- Covers two hoses where they rise through the turning disc of a robot and turn level.
- Datum: centre of the opening in the disc, which is 84 mm wide and 240 mm long.
- Hoses: 45 and 27 mm outside, side by side, leaving along the opening's length.
- Disc: flat, 16 mm thick, with M6 threads at 70 mm either side of the centreline and 60 mm either way along it.
- Must come off without disturbing the hoses.
- Load: a fitter's push of 300 N spread along the top.
- Dry, dusty hall; 300 a year.

A hat section lifts off over the hoses and needs no floor or ends. It is laser-cut from 2 mm DC01, bent four times and powder-coated.

Inside it is 112 mm wide. The two hoses take 72 mm of that, and the walls stand outside the 84 mm opening. The inside height of 126 mm leaves 81 mm above or below the larger hose for its turn. At 270 mm the hood is 30 mm longer than the opening.

The 22 mm feet rest on the disc. Their 7 mm holes give M6 screws some play, and a 10 mm screw head stays clear of the bend. The 300 N push bends the top to about 47 MPa.

The part in FreeCAD (millimetres):

```python
"""Cable hood."""

import FreeCAD as App
import Part
from FreeCAD import Vector
from math import sqrt

SHEET_HOLE = 7  # for M6 in covers


def corners(w, h, x=0, y=0):
    return [(x + i * w / 2, y + j * h / 2) for i in (-1, 1) for j in (-1, 1)]


HOOD_W, HOOD_L, HOOD_H, HOOD_FOOT, HOOD_T = 116, 270, 128, 22, 2
HOOD_TAPS = corners(HOOD_W + HOOD_FOOT + 2, 120)


def outline(points, y):
    """A polygon of (x, z) points at y; a third number rounds that square corner. The first point stays sharp."""
    places = [Vector(p[0], y, p[1]) for p in points]
    edges = []
    last = places[0]
    for i in range(1, len(points)):
        p = places[i]
        if len(points[i]) > 2:
            radius = points[i][2]
            u = (p - places[i - 1]).normalize()
            v = (places[(i + 1) % len(places)] - p).normalize()
            start, end = p - u * radius, p + v * radius
            middle = p + (v - u) * (radius * (1 - 1 / sqrt(2)))
            edges.append(Part.LineSegment(last, start).toShape())
            edges.append(Part.Arc(start, middle, end).toShape())
            last = end
        else:
            edges.append(Part.LineSegment(last, p).toShape())
            last = p
    edges.append(Part.LineSegment(last, places[0]).toShape())
    return Part.Face(Part.Wire(edges))


# Section of a sheet bent square; the inside radius is one thickness
outer = HOOD_W / 2
inner = outer - HOOD_T
toe = HOOD_W / 2 + HOOD_FOOT
section = outline([
    (-toe, HOOD_T),
    (-outer, HOOD_T, HOOD_T),
    (-outer, HOOD_H, 2 * HOOD_T),
    (outer, HOOD_H, 2 * HOOD_T),
    (outer, HOOD_T, HOOD_T),
    (toe, HOOD_T),
    (toe, 0),
    (inner, 0, 2 * HOOD_T),
    (inner, HOOD_H - HOOD_T, HOOD_T),
    (-inner, HOOD_H - HOOD_T, HOOD_T),
    (-inner, 0, 2 * HOOD_T),
    (-toe, 0),
], -HOOD_L / 2)
hood = section.extrude(Vector(0, HOOD_L, 0))

for x, y in HOOD_TAPS:
    hood = hood.cut(Part.makeCylinder(SHEET_HOLE / 2, HOOD_T, Vector(x, y, 0)))

result = hood
Part.show(result)
```
